In a small hydraulic damper, the rod seal lies in an open pocket at the inner end of an aluminium rod guide. Something must keep it there for life.

Datum: the guide's inner end face.

- Recess for this part: 19.0 mm diameter, 1.6 mm deep, with a 0.2 mm lead-in.
- Behind it: the seal, for a 10 mm rod, 18 mm outside.
- The rod slides through at every step and must not be touched. Oil has to reach the seal freely.
- At the end of each outward stroke a rubber ring, 16.5 mm outside, strikes this part. After 0.5 mm of squeeze the piston's metal rim meets the guide's face outside the recess, so nothing may stand proud.
- Oil at up to 200 bar, on both faces alike.
- 1,500 a year.

Oil pressure is equal on both faces, so the ring only meets the seal's push and the rubber's knock, and a press fit is enough. It is 19.07 mm outside for the 19.0 mm recess. A 0.2 mm chamfer on the leading edge starts it straight. In 7075, like the guide an aluminium alloy, it keeps its grip as the oil warms.

At 1.6 mm thick it finishes flush, and the piston's rim lands on the guide, not on this ring.

The 11 mm hole leaves about 0.5 mm round the rod: it cannot score the rod, and oil passes to the seal. It still covers 3.5 mm of the seal's width and gives the rubber ring a flat face. Turning and drilling from bar makes it in one go.

The model, in build123d:

```python
"""Seal retainer. Shuts the rod seal in, and takes the bumper."""

from build123d import *

RETAINER_D, RETAINER_HOLE, RETAINER_T = 19, 11, 1.6
ON_BASE = (Align.CENTER, Align.CENTER, Align.MIN)


def boss(d, z0, z1, mode=Mode.ADD):
    with Locations((0, 0, min(z0, z1))):
        Cylinder(d / 2, abs(z1 - z0), align=ON_BASE, mode=mode)


def bore(d, z0, z1, lead=0):
    """A hole from z0 to z1, with a lead-in chamfer at z0."""
    boss(d, z0, z1, Mode.SUBTRACT)
    if lead:
        with Locations(Pos(0, 0, z0) * Rot(180 * (z1 < z0), 0, 0)):
            Cone(d / 2 + lead, d / 2, lead, align=ON_BASE, mode=Mode.SUBTRACT)


with BuildPart() as ring:
    boss(RETAINER_D + 0.07, 0, RETAINER_T)  # press fit
    chamfer(ring.edges().sort_by(Axis.Z)[-1], 0.2)
    bore(RETAINER_HOLE, 0, RETAINER_T)

result = ring.part
```
